- Wall of a plasma chamber: vacuum inside, air at 0.101 MPa outside. A coil around it drives the plasma, and the operator watches the glow through it.
- Datum: floor of the front socket, along the axis.
- Sockets: bore 70.6, 14 deep, floors 337 apart, each with a 1 mm cushion. Leave 0.5 to 2 of end play in all. Tie rods carry the chamber's end load.
- Seals: an O-ring 70 × 3.5 at each end, in a room 75.4 across, 6.7 to 11 from the floor. Squeeze 15 to 30%.
- Gland rings: bore 70.6, 9 long. Each waits on the tube with its O-ring while the tube enters the socket.
- Coil: bore 74, from 103 to 175.
- Rear outlet: bore 62; the tube must not be narrower.
- Argon with 25% oxygen, 100 W at 13.56 MHz, up to about 120 °C (estimated).
- 80 yearly.

The wall must pass RF and light, and stand oxygen plasma and uneven heat. Quartz glass does all four; its small expansion keeps the hot zone under the coil from cracking it.

It is cut from drawn tube, 71 outside and 64 inside, which clears the coil by 1.5. Both ends are ground to 70. The O-ring's gap is then (75.4 − 70) / 2 = 2.7, a squeeze of 23%. As drawn, a diameter 1 mm out would shift that by 0.5 / 3.5 = 14 points.

Each ground land is 26 long. With the tube up to 13 inside the socket's face, gland and O-ring need another 9 + 3.5, so they can wait there. The ends taper to 68 over 3 mm, to slip into the O-rings without cutting them. They are ground like the lands, which keeps the bore at 64: tooled hot, the drawn wall of 3.5 would close it to 68 − 2 × 3.5 = 61, less than the outlet's 62. The tube is annealed before grinding.

A length of 334 leaves 1 of end play. At the lands the wall is 3, and air pressure causes 0.101 × 35 / 3 = 1.2 MPa of compression, little for quartz.

CAD program (CadQuery, mm):

```python
"""Quartz tube; z = 0 is its front end, 1.5 from the front socket's floor when the end play is shared equally."""

import cadquery as cq

QUARTZ_D = 70
QUARTZ_WALL = 3
QUARTZ_L = 334
QUARTZ_BORE = QUARTZ_D - 2 * QUARTZ_WALL
QUARTZ_DRAWN, QUARTZ_LAND = 71, 26  # the drawn tube is ground to length, and to size at both ends for the seals
QUARTZ_TIP_D, QUARTZ_LEAD_IN = 68, 3  # its ends are smaller than the bore of a seal that lies in its room


def disc(d, z0, z1):
    return cq.Workplane("XY", origin=(0, 0, z0)).circle(d / 2).extrude(z1 - z0)


def turned(*profile):
    """Revolves a profile of (diameter, z) about z."""
    return (
        cq.Workplane("XZ")
        .polyline([(d / 2, z) for d, z in profile])
        .close()
        .revolve(360, (0, 0, 0), (0, 1, 0))
    )


tube = (
    turned((0, 0), (QUARTZ_TIP_D, 0), (QUARTZ_D, QUARTZ_LEAD_IN), (QUARTZ_D, QUARTZ_L - QUARTZ_LEAD_IN), (QUARTZ_TIP_D, QUARTZ_L), (0, QUARTZ_L))
    .union(disc(QUARTZ_DRAWN, QUARTZ_LAND, QUARTZ_L - QUARTZ_LAND))
    .cut(disc(QUARTZ_BORE, 0, QUARTZ_L))
)

result = tube
```
